- One of two side plates of a robot's left thigh, on the side toward the other leg; 200 a year.
- Datum: hip pitch axis at the thigh's middle plane; X left, Y back, Z up.
- Hip drive: mounting face at x = −37, 84 mm spigot, eight M5 threads on a 102 mm circle. Its output turns an arm that sweeps outside x = −47 within 95 mm of the axis. A bar on that arm, 64 mm wide, crosses the plate's plane 66 mm from the axis; it swings from level behind, over the top, to 25° below level in front.
- Knee axis at z = −285: roller bearing 20 × 47 × 14, inner face at x = −24, load 5.2 kN.
- Shin: widens from 46 to 72 mm between 36 and 52 mm from the knee; swings up behind to 150°.
- Two 12 mm spacers end at x = −37, at (y, z) = (42, −66) and (2, −205); M5 threads.
- Sheet guards screw to the front edge (M3): at x = −41.5, z = −101, and 58 mm from the hip axis, straight forward and 45° up; at x = −38, z = −223.
- Clamp for a 7 mm lead: 8 × 15.5 mm seat at x = −28, y = 22, z = −155 to −139.5; M3 at z = −142.5.

Hip drive and knee bearing, 285 mm apart, must stay parallel, so both seats are cut in one piece of 7075-T6. At 200 a year, milling from plate needs no tool.

The plate is 9 mm thick, from x = −37 to −46, and so clears the sweeping arm by 1 mm. Countersunk heads keep that face flat. At the knee a 56 mm boss reaches in to x = −24 and holds the bearing over its full 14 mm, against a 2 mm lip, as the outer face tapers in to x = −40 there. A rib thickens the plate inward round the boss and along the front edge only, because the bent shin passes behind.

Between the two joints a pocket 5 mm deep leaves a 4 mm web. There the section is about 580 mm², so 5.2 kN gives 9 MPa of direct stress. But the bearing's middle, at x = −31, lies 12 mm inward of that section's centroid, and the 62 N m of bending add about 130 MPa at the pocket's rim. Just above the knee boss the section falls to 380 mm², with 14 MPa direct and about 100 MPa in bending. 7075-T6 yields near 500 MPa, so both hold more than three times over. A round 20 mm pad stands 14 mm up from the pocket's floor to carry the lead's clamp.

The part in build123d (millimetres):

```python
"""Left inner thigh plate. Carries the pitch actuator by its front ring, and the clamp of the ankles' lead on a pad."""

import math
from types import SimpleNamespace as Sizes
from build123d import *

THIGH = 285
KEEN = 0.01
LEAD = 0.5
PITCH = {2: 0.4, 2.5: 0.45, 3: 0.5, 4: 0.7, 5: 0.8, 6: 1.0, 8: 1.25}
CLEARANCE = {2: 2.4, 2.5: 2.9, 3: 3.4, 4: 4.5, 5: 5.5, 6: 6.6}  # ISO 273 medium
BEARINGS = {"686": (6, 13, 5), "6801": (12, 21, 5), "6804": (20, 32, 7), "6805": (25, 37, 7),
            "6903": (17, 30, 7), "NJ204": (20, 47, 14)}
LARGE_WIRES = Sizes(hole=3, motor=[(-17, -9), (0, -9), (17, -9)], supply=[(-3.5, 25), (3.5, 25)], bus=(10.4, 22.9))  # where they meet the driver board
LARGE = Sizes(name="Large", od=114, rim=114, length=77, race=(60, 90, 13), seal=(70, 78), spigot=84, bore=98,
              gear=(84, 74), shrink=0.08, orbit=46, shoulder=-34.5, neck=56, stator=87, bearing="6801", shank=5.5, ratio=20,
              mount=(5, 102, 8), out=(6, 46), pilot=24, pin=8, dowel=5, tie=(6, 46, 22), small=3, cover_pcd=104,
              board=(74, 66, 2.5), wires=LARGE_WIRES, board_name="Large", own_name="Large")
THIGH_IN = 37
THIGH_OUT = 46
THIGH_TOP = 58
DRUM = (-8, -125)
FRONT_SLOPE, FRONT_OFF, FRONT_FROM, FRONT_TO = 4, 62, -36, 104  # front plate: off and along from the drum's centre
EDGE_SCREW_X = (THIGH_IN + THIGH_OUT) / 2
KNEE_IN, KNEE_OUT, KNEE_RIB, THIGH_TAPER = 32, 40, -214, (-188, -257)  # the plates' faces at the knee, where their rib begins, and where they narrow
FRONT_PLATE_SCREWS = [(s * x, v) for s in (-1, 1) for x, v in ((EDGE_SCREW_X, -28), (38, 94))]
THIGH_SPACERS = [(42, -66), (2, -205)]
SPACER_HEADS = (THIGH_OUT, 44)
KNEE_BOSS_R = 28
KNEE_BOSS_IN = 24
KNEE_BEARING = "NJ204"
CLAMP = Sizes(width=8, height=8.5, ends=(-5, 10.5), screw=7.5, thread=7.5, squeeze=0.4)  # its ends and its screw count from the lead
THIGH_CLAMP, CLAMP_PAD, THIGH_POCKET = (28, 22, -150), 20, 5  # the pad's face and the lead's (y, z); the pad stands in the inner plate's pocket
X, Y, Z = Vector(1, 0, 0), Vector(0, 1, 0), Vector(0, 0, 1)
CUT, KEEP = Mode.SUBTRACT, Mode.INTERSECT


def side(x):
    """Sketch in (y, z); extrudes toward +X."""
    return Plane.YZ.offset(x)


def front(y):
    """Sketch in (x, z); extrudes toward -Y."""
    return Plane.XZ.offset(-y)


def polar(r, angle):
    return r * math.cos(math.radians(angle)), r * math.sin(math.radians(angle))


def circle_of(pcd, count, first=None, about=(0, 0)):
    """A bolt circle; without a first angle it straddles the first axis."""
    first = 180 / count if first is None else first
    return [(about[0] + u, about[1] + v) for u, v in (polar(pcd / 2, first + 360 * k / count) for k in range(count))]


def aim(origin, z_dir, y_dir=None):
    """A place whose own Z and Y point the given ways."""
    y_dir = y_dir or (Y if abs(z_dir.Z) > 0.9 else Z)
    return Location(Plane(origin, x_dir=y_dir.cross(z_dir), z_dir=z_dir))


def spots(way, at, points=((0, 0),)):
    """Places on the face that looks along an axis, at that coordinate; points are the other two coordinates."""
    return [aim((at, u, v) if way.X else (u, at, v) if way.Y else (u, v, at), way) for u, v in points]


def contour(*corners):
    """A polygon in the open sketch; a third number rounds its corner."""
    arcs = []
    for before, corner, after in zip(corners[-1:] + corners[:-1], corners, corners[1:] + corners[:1]):
        p, r = Vector(corner[:2]), corner[2] if len(corner) > 2 else 0
        a, b = (Vector(before[:2]) - p).normalized(), (Vector(after[:2]) - p).normalized()
        half = math.acos(a.dot(b)) / 2
        arcs.append((p + a * (r / math.tan(half)), p + (a + b).normalized() * (r / math.sin(half) - r), p + b * (r / math.tan(half))))
    join_arcs(arcs)


def join_arcs(arcs):
    edges = []
    for (start, middle, end), following in zip(arcs, arcs[1:] + arcs[:1]):
        if (end - start).length > 1e-6:
            edges.append(Edge.make_three_point_arc(start, middle, end))
        if (following[0] - end).length > 1e-6:
            edges.append(Edge.make_line(end, following[0]))
    add(Face(Wire(edges)))


def chamfered(profile):
    """A lathe profile of (radius, z) with its chamfers worked in; a third number chamfers its corner."""
    points = []
    for before, corner, after in zip(profile[-1:] + profile[:-1], profile, profile[1:] + profile[:1]):
        for other in (before, after) if len(corner) > 2 else (corner,):
            step = corner[2] / math.dist(corner[:2], other[:2]) if other is not corner else 0
            points.append(tuple(c + (o - c) * step for c, o in zip(corner[:2], other[:2])))
    return points


def turned(profile, places=(Location(),), mode=Mode.ADD):
    """Revolves a lathe profile about the Z axis of each place."""
    section = Face(Wire.make_polygon([(r, 0, z) for r, z in chamfered(profile)]))
    solid = revolve(section, Axis.Z, mode=Mode.PRIVATE)
    with Locations(*places):
        add(solid, mode=mode)


def bosses(places, d, height, lead=0):
    turned([(0, 0), (d / 2, 0), (d / 2, height, lead) if lead else (d / 2, height), (0, height)], places)


def bores(places, d, depth, lead=0):
    mouth = [(d / 2 + lead, 0), (d / 2, -lead)] if lead else [(d / 2, 0)]
    turned([(0, 0), *mouth, (d / 2, -depth), (0, -depth)], places, CUT)


def taps(places, m, depth):
    """Blind tapped holes, drilled two pitches deeper than the thread."""
    core, end = (m - PITCH[m]) / 2, -depth - 2 * PITCH[m]
    turned([(0, 0), (m / 2, 0), (m / 2, -depth), (core, -depth), (core, end), (0, end)], places, CUT)


def countersinks(places, m, depth, sunk=0):
    r, head = CLEARANCE[m] / 2, 1.12 * m  # ISO 10642
    turned([(0, sunk), (head + sunk, sunk), (r, r - head), (r, -depth), (0, -depth)], places, CUT)


def seat_of(number):
    """The N7 bore that takes a bearing's outer ring, and its depth."""
    return BEARINGS[number][1] - KEEN, BEARINGS[number][2]


def mount_points(a):
    return circle_of(a.mount[1], a.mount[2])


CLAMP_SCREW = Pos(0, CLAMP.screw, 0)
FRONT_PLACE = Pos(0, *DRUM) * Rot(FRONT_SLOPE, 0, 0) * aim((0, -FRONT_OFF, 0), -Y, -Z)
FACET = THIGH_TOP * math.tan(math.radians(22.5))
GUARD_SCREWS = [Rot(angle, 0, 0) * aim((x, 0, THIGH_TOP), Z) for angle in (45, 90) for x in (-EDGE_SCREW_X, EDGE_SCREW_X)]


def spacer_screws(s):
    return [aim((s * x, *point), s * X) for x, point in zip(SPACER_HEADS, THIGH_SPACERS)]


def thigh_clamp(s):
    """The seat of the lead's clamp on the inner plate; s = -1 is the right leg's."""
    return aim((-s * THIGH_CLAMP[0], *THIGH_CLAMP[1:]), s * X)


def thigh_plate(s):
    """The side plate at +X or -X, which narrows to its knee boss, with the holes that both plates have."""
    top, bottom = [tuple((FRONT_PLACE * Pos(0, v, 0)).position)[1:] for v in (FRONT_FROM - 2, FRONT_TO)]
    seat, width = seat_of(KNEE_BEARING)
    with BuildSketch(side(s * THIGH_IN), mode=Mode.PRIVATE) as plate:
        contour((FACET, THIGH_TOP, 2), (-FACET, THIGH_TOP, 2), (-THIGH_TOP, FACET, 2), (-THIGH_TOP, -FACET, 2), (-40, -42, 6), (-40, -68, 6), top, bottom,
                (-KNEE_BOSS_R - 2, -THIGH + 14, 30), (-KNEE_BOSS_R - 2, -THIGH - KNEE_BOSS_R - 1, 28), (KNEE_BOSS_R + 2, -THIGH - KNEE_BOSS_R - 1, 28),
                (KNEE_BOSS_R + 2, -THIGH + 40, 60), (THIGH_TOP - 2, -150, 60), (THIGH_TOP, FACET, 2))
    extrude(plate.sketch, s * (THIGH_OUT - THIGH_IN))
    with BuildSketch(side(s * THIGH_IN), mode=Mode.PRIVATE) as rib:
        add(plate.sketch_local)
        with BuildSketch(mode=KEEP):  # along the front edge and round the boss; the bent shin passes behind it
            contour((-80, KNEE_RIB), (-48, KNEE_RIB, 6), (-28, -252, 12), (60, -252), (60, -2 * THIGH), (-80, -2 * THIGH))
    extrude(rib.sketch, s * (KNEE_IN - THIGH_IN))
    with BuildSketch(front(0), mode=Mode.PRIVATE) as taper:
        contour(*((s * x, z) for x, z in ((THIGH_OUT, THIGH_TAPER[0]), (KNEE_OUT, THIGH_TAPER[1]), (KNEE_OUT, -2 * THIGH), (THIGH_OUT, -2 * THIGH))))
    extrude(taper.sketch, 2 * THIGH_TOP, both=True, mode=CUT)
    knee = [(0, -THIGH)]
    bosses(spots(-s * X, s * THIGH_IN, knee), 2 * KNEE_BOSS_R, THIGH_IN - KNEE_BOSS_IN)
    bores(spots(-s * X, s * KNEE_BOSS_IN, knee), seat, width, LEAD)
    bores(spots(s * X, s * THIGH_OUT, knee), round(seat) - 4, THIGH_OUT - THIGH_IN)
    countersinks(spacer_screws(s), 5, THIGH_OUT - THIGH_IN, sunk=THIGH_OUT - min(SPACER_HEADS))
    edge = [FRONT_PLACE * p for p in spots(Z, 0, FRONT_PLATE_SCREWS)] + GUARD_SCREWS
    taps([p for p in edge if s * p.position.X > 0], 3, 7)


s = 1

with BuildPart() as plate:
    thigh_plate(-1)
    with BuildSketch(side(-THIGH_IN)):
        contour((-56, -92, 8), (-28, -76, 8), (44, -84, 8), (44, -150, 8), (32, -186, 8), (-55, -182, 8))
    extrude(amount=-THIGH_POCKET, mode=CUT)
    pad = THIGH_IN + THIGH_POCKET - THIGH_CLAMP[0]
    bosses([thigh_clamp(1) * Pos(0, sum(CLAMP.ends) / 2, -pad)], CLAMP_PAD, pad)
    taps([thigh_clamp(1) * CLAMP_SCREW], 3, CLAMP.thread)
    bores(spots(X, -THIGH_IN), LARGE.spigot, THIGH_OUT - THIGH_IN, LEAD)
    countersinks(spots(-X, -THIGH_OUT, mount_points(LARGE)), 5, THIGH_OUT - THIGH_IN)
    if s < 0:
        mirror(about=Plane.YZ, mode=Mode.REPLACE)

result = plate.part
```
